Two battery packs ride on top of the drone, side by side, each 65 mm wide, 190 mm long, 76 mm high and 1.9 kg. Design what they lie on. The user must be able to draw them out rearward by hand, yet they must stay put in hard braking and in landings at three times their weight.

Datum is the frame's middle. Six posts carry your part, their M3 threads 78.8 mm to either side, at 65 mm ahead and 5 and 48 mm behind. The canopy's inner walls stand 83 mm out at that level; its tail is open. The packs rest on 3 mm foam, below and in front, with their front ends 102 mm ahead of the datum. A 20 mm strap goes lengthwise round each pack and your part.

Packs that leave rearward need a high stop in front and a low one behind. Both can be bent up from the sheet they lie on, so the deck is one piece of 2 mm 5052-H32, laser cut with eight flanges.

The front wall is 62 mm high and 100 mm wide. If both packs push forward with three times their weight, 112 N at the pad's height of 22 mm, it sees about 37 MPa at its foot. Two slots near its top pass the straps, which then also pull the packs forward against the pad.

At the sides and rear, lips 16 mm high overlap the packs by 11 mm. A pack is lifted 12 mm and slides out. The lips stand 3 mm clear of the packs, so the bends' inner radius doesn't chafe them.

The sheet is 130 mm wide under the packs and reaches out to the posts only in 18 mm ears, ending just inside the canopy. Windows under the packs save weight.

The part in CadQuery (millimetres):

```python
"""Battery deck."""

import math
import cadquery as cq

M3_CLEAR = 3.4
SHEET = 2
PAD_CORNER = 3
CANOPY_W = 172
CANOPY_WALL = 1.4
CANOPY_DRAFT = 3.5
POST_SIZE = (10, 10, 25)
POST_Y = (-65, 5, 48)
POST_SIDE_Z = POST_SIZE[2] / 2
CANOPY_LEAN = math.tan(math.radians(CANOPY_DRAFT))
POST_X = CANOPY_W / 2 - CANOPY_LEAN * POST_SIDE_Z - CANOPY_WALL - POST_SIZE[0] / 2
TRAY_FRONT = -107
TRAY_REAR = 88
TRAY_TONGUE = 100
TRAY_BEND = 2
BATTERY = (65, 190, 76)
BELT_W = 20
WALL_H, BELT_SLOT, BELT_SLOT_Z, LIP_H = 62, (BELT_W + 2, 4), 52, 16  # the deck's front wall holds the straps; its lips shut the packs in
DECK_HALF, DECK_EAR, LIP_ROOT = BATTERY[0], 18, 1  # each lip stands LIP_ROOT and a bend's radius clear of the packs
SIDE_LIPS, REAR_LIPS = [(-52, -8), (61, 85)], [(-62, -44), (-21, 21), (44, 62)]
POST_BOLTS = [(s * POST_X, y) for s in (1, -1) for y in POST_Y]


def rounded_plates(points, width, height, radius):
    """Plates of the sheet's thickness with rounded corners, centred on the points."""
    return (
        cq.Workplane("XY")
        .pushPoints(points)
        .rect(width, height)
        .extrude(SHEET)
        .edges("|Z")
        .fillet(radius)
    )


def deck_plate(front):
    """The battery deck without its lips, its tongue reaching forward to front."""
    edge, waist = POST_X + POST_SIZE[0] / 2 - 1.2, TRAY_TONGUE / 2
    half = [(DECK_HALF, TRAY_REAR), (DECK_HALF, POST_Y[0] - DECK_EAR), (waist, TRAY_FRONT + 10), (waist, front)]
    return (
        cq.Workplane("XY")
        .polyline([(-x, y) for x, y in half] + half[::-1])
        .close()
        .extrude(SHEET)
        .union(rounded_plates([(0, y) for y in POST_Y], 2 * edge, DECK_EAR, 4))
        .cut(cq.Workplane("XY").pushPoints(POST_BOLTS).circle(M3_CLEAR / 2).extrude(SHEET))
        .cut(rounded_plates([(s * BATTERY[0] / 2, 16) for s in (-1, 1)], 44, 68, 8))
        .cut(rounded_plates([(s * TRAY_TONGUE / 4, -70) for s in (-1, 1)], 36, 30, 8))
    )


def deck_flange(width, height):
    """Bent up toward -Y from an edge that lies along X."""
    back = -LIP_ROOT - TRAY_BEND - SHEET
    outer = TRAY_BEND + SHEET
    return (
        cq.Workplane("YZ")
        .moveTo(back, height)
        .lineTo(back, outer)
        .tangentArcPoint((outer, -outer))
        .lineTo(0, 0)
        .lineTo(0, SHEET)
        .lineTo(-LIP_ROOT, SHEET)
        .tangentArcPoint((-TRAY_BEND, TRAY_BEND))
        .lineTo(back + SHEET, height)
        .close()
        .extrude(width / 2, both=True)
        .edges("|Y and >Z")
        .fillet(PAD_CORNER)
    )


WALL_Y = TRAY_FRONT + SHEET + TRAY_BEND + LIP_ROOT
DECK_FLANGES = [  # place, turn, width, height
    ((0, WALL_Y, 0), 0, TRAY_TONGUE, WALL_H),
    *[(((a + b) / 2, TRAY_REAR, 0), 180, b - a, LIP_H) for a, b in REAR_LIPS],
    *[((s * DECK_HALF, (a + b) / 2, 0), s * 90, b - a, LIP_H) for s in (1, -1) for a, b in SIDE_LIPS],
]

deck = deck_plate(WALL_Y)
for place, turn, width, height in DECK_FLANGES:
    deck = deck.union(deck_flange(width, height).rotate((0, 0, 0), (0, 0, 1), turn).translate(place))

belt_slots = (
    cq.Workplane("XZ")
    .pushPoints([(s * BATTERY[0] / 2, BELT_SLOT_Z + BELT_SLOT[1] / 2) for s in (-1, 1)])
    .rect(*BELT_SLOT)
    .extrude(-TRAY_FRONT)
    .edges("|Y")
    .fillet(1)
)

result = deck.cut(belt_slots)
```
